A light plastic laboratory rack must not slide when someone twists a cap on one of its vials. Design the foot that it stands on.

- Mates with a round socket in the rack. Measured up from the socket's mouth: throat 5.0 mm across for 1.2 mm, widening at 45° to 5.5, then narrowing by about 1° a side; free for 5.5 mm up. Two slits let the socket's wall spring.
- Holds the socket's mouth 1 mm above the bench.
- Must stay under the rack's edge: no more than 10 mm across.
- Carries 10 N down, with as much sideways grip as possible on a smooth bench.
- Pushed in by hand from below, without glue, and stays in when the rack is lifted or washed.
- Works from -90 to 121 °C; meets steam, ethanol and bleach.
- 100,000 a year.

Grip on a smooth bench asks for rubber, and the freezer and steriliser together narrow that to silicone, in a cold grade of about 60 Shore A.

The head is 7.5 mm across and 1 mm thick, which sets the stand-off. Its edge is rounded by 0.6, leaving a flat sole 6.3 across; 10 N on it is about 0.3 MPa.

A 5.2 stem fills the 5.0 throat with a slight squeeze. Above it a 5.8 barb starts 1.3 mm from the shoulder, just past the 1.2 mm throat, and is 0.4 a side larger than the opening. A taper to 4.4 at the tip leads it in by thumb.

The foot is compression moulded and parted at the head's shoulder, so no flash reaches the sole. The barb is soft enough to strip out of a plain mould.

CAD program (build123d, mm):

```python
"""Foot, its sole at z = 0; the socket's mouth, from which the brief measures, is at RIM_Z."""

from build123d import *

RIM_Z = 1
FOOT_D = 7.5
FOOT_R = 0.6
STEM_D, STEM_L, STEM_TIP_D = 5.2, 4.5, 4.4
BARB_D, BARB_Z, BARB_LAND = 5.8, 1.3, 1.2  # from the head's shoulder

barb_z, tip_z = RIM_Z + BARB_Z, RIM_Z + STEM_L
with BuildPart() as foot:
    with BuildSketch(Plane.XZ) as section:
        Polygon(
            (0, 0), (FOOT_D / 2, 0), (FOOT_D / 2, RIM_Z), (STEM_D / 2, RIM_Z), (STEM_D / 2, barb_z),  # head and stem
            (BARB_D / 2, barb_z), (BARB_D / 2, barb_z + BARB_LAND), (STEM_TIP_D / 2, tip_z), (0, tip_z), align=None)  # barb and lead-in
        fillet(section.vertices().sort_by_distance((FOOT_D / 2, 0))[0], FOOT_R)
    revolve(axis=Axis.Z)

result = foot.part
```
